This part fixes a cable hanger to a ceiling and lets its cylindrical body swing until it hangs plumb. 500,000 are needed a year, one per hanger.

Positions are from the ceiling face, midway between the fixing screws.

- Fixing: two 3 mm screws, 28 mm apart.
- Body: 10 mm across. It turns on an M3 × 20 screw whose axis is parallel to the ceiling and square to the line of the fixing screws. The body reaches 4 mm above that axis and 20 mm below.
- The screw's lock nut is 4 mm high and must engage fully.
- Side play of the body: 0.2 to 0.5 mm in all.
- Swing: at least 45° each way.
- Spare cable, up to 1.5 mm thick, leaves the body's uphill side 4 mm below the pivot, 25° from the swing plane and rising at about 35°, and must pass freely.
- Load: 100 N plumb, on ceilings sloped up to 45°; it must not let go at 400 N.
- Dry rooms, in view.

The body needs a support on each side and a flat base, which one strip gives when two cheeks are bent down from it. At this volume that means a progressive die, in 1.2 mm DC01 steel, nickel plated.

- **Pivot height:** the body's rear corner sweeps √(5² + 4²) = 6.4 mm. With the sheet that makes 7.6 mm, so the pivot is 8.5 mm down.
- **Gap:** 10.4 mm leaves 0.4 mm of play. The cheeks are 12.8 mm across outside, so screw and nut fit.
- **Cheek width:** the edge of a 1.5 mm cable reaches the plane of the cheek's inner face 9.4 mm out, or 8.9 mm with the body 0.2 mm to that side. The cheek ends at 9.25 mm by the ceiling, but it tapers: near the pivot's height, where the cable crosses under a level ceiling, it ends at about 6 mm. On a slope the cable crosses lower still, so it clears.
- **Sheet:** at the worst slope the uphill screw takes 58.5 N, 4.75 mm from the cheek. On 9.2 × 1.2 mm that is 126 N/mm², below the 140 at which DC01 may yield. At 400 N the ears will bend, so a pull test must show that they hold.
- **Bends:** the inside radius is 0.6 mm, and the ears are as wide as the flat between the bends.

CAD program (FreeCAD, mm):

```python
"""Bracket. The ceiling face lies on z = 0 and the cheeks hang below it."""

import FreeCAD as App
import Part
from FreeCAD import Vector
from math import acos, atan2, cos, hypot, sin, sqrt

PIVOT_HOLE = 3.2  # close clearance for M3, ISO 273
SHEET = 1.2
BEND_R = 0.6
DIE_ROLL = 0.3  # the rounded rim of the blanked cheeks
BRACKET_LENGTH = 38.5
MOUNT_SPACING = 28
MOUNT_HOLE = 3.5  # for 3 mm ceiling screws
CHEEK_GAP = 10.4
CHEEK_WIDTH = 18.5
CHEEK_TIP_R = 4.7
PIVOT_DROP = 8.5
EAR_WIDTH = CHEEK_GAP - 2 * BEND_R
CHEEK_FACE = CHEEK_GAP / 2 + SHEET
BEND_OUT = BEND_R + SHEET


def flank_end():
    """Where a cheek's straight flank runs into its round tip: half-width and drop below the ceiling."""
    run, rise = CHEEK_WIDTH / 2, PIVOT_DROP - BEND_OUT
    angle = acos(CHEEK_TIP_R / hypot(run, rise)) - atan2(rise, run)
    return CHEEK_TIP_R * cos(angle), PIVOT_DROP + CHEEK_TIP_R * sin(angle)


end = BRACKET_LENGTH / 2
side = EAR_WIDTH / 2
straight = end - side
ears = Part.Face(Part.Wire([
    Part.makeLine(Vector(-straight, -side, 0), Vector(straight, -side, 0)),
    Part.Arc(Vector(straight, -side, 0), Vector(end, 0, 0), Vector(straight, side, 0)).toShape(),
    Part.makeLine(Vector(straight, side, 0), Vector(-straight, side, 0)),
    Part.Arc(Vector(-straight, side, 0), Vector(-end, 0, 0), Vector(-straight, -side, 0)).toShape(),
])).extrude(Vector(0, 0, -SHEET))
for hole_x in (-MOUNT_SPACING / 2, MOUNT_SPACING / 2):
    ears = ears.cut(Part.makeCylinder(MOUNT_HOLE / 2, SHEET, Vector(hole_x, 0, -SHEET)))

diagonal = sqrt(0.5)
left = -CHEEK_WIDTH / 2
outer_top = Vector(left, EAR_WIDTH / 2, 0)
outer_mid = Vector(left, EAR_WIDTH / 2 + BEND_OUT * diagonal, -BEND_OUT + BEND_OUT * diagonal)
outer_low = Vector(left, CHEEK_FACE, -BEND_OUT)
inner_low = Vector(left, CHEEK_GAP / 2, -BEND_OUT)
inner_mid = Vector(left, EAR_WIDTH / 2 + BEND_R * diagonal, -BEND_OUT + BEND_R * diagonal)
inner_top = Vector(left, EAR_WIDTH / 2, -SHEET)
bend = Part.Face(Part.Wire([
    Part.Arc(outer_top, outer_mid, outer_low).toShape(),
    Part.makeLine(outer_low, inner_low),
    Part.Arc(inner_low, inner_mid, inner_top).toShape(),
    Part.makeLine(inner_top, outer_top),
])).extrude(Vector(CHEEK_WIDTH, 0, 0))

x, drop = flank_end()
tip_left = Vector(-x, CHEEK_FACE, -drop)
top_left = Vector(-CHEEK_WIDTH / 2, CHEEK_FACE, -BEND_OUT)
top_right = Vector(CHEEK_WIDTH / 2, CHEEK_FACE, -BEND_OUT)
tip_right = Vector(x, CHEEK_FACE, -drop)
tip = Vector(0, CHEEK_FACE, -PIVOT_DROP - CHEEK_TIP_R)
cheek = Part.Face(Part.Wire([
    Part.makeLine(tip_left, top_left),
    Part.makeLine(top_left, top_right),
    Part.makeLine(top_right, tip_right),
    Part.Arc(tip_right, tip, tip_left).toShape(),
])).extrude(Vector(0, -SHEET, 0))

pivot = Part.makeCylinder(
    PIVOT_HOLE / 2, 2 * CHEEK_FACE, Vector(0, CHEEK_FACE, -PIVOT_DROP), Vector(0, -1, 0)
)

half = ears.fuse(bend).fuse(cheek).removeSplitter()
outer_face = max(half.Faces, key=lambda face: face.CenterOfMass.y)
rim = [edge for edge in outer_face.Edges if edge.CenterOfMass.z < -BEND_OUT - 0.001]
half = half.makeFillet(DIE_ROLL, rim)

bracket = half.fuse(half.mirror(Vector(0, 0, 0), Vector(0, 1, 0))).removeSplitter().cut(pivot)

result = bracket
Part.show(result)
```
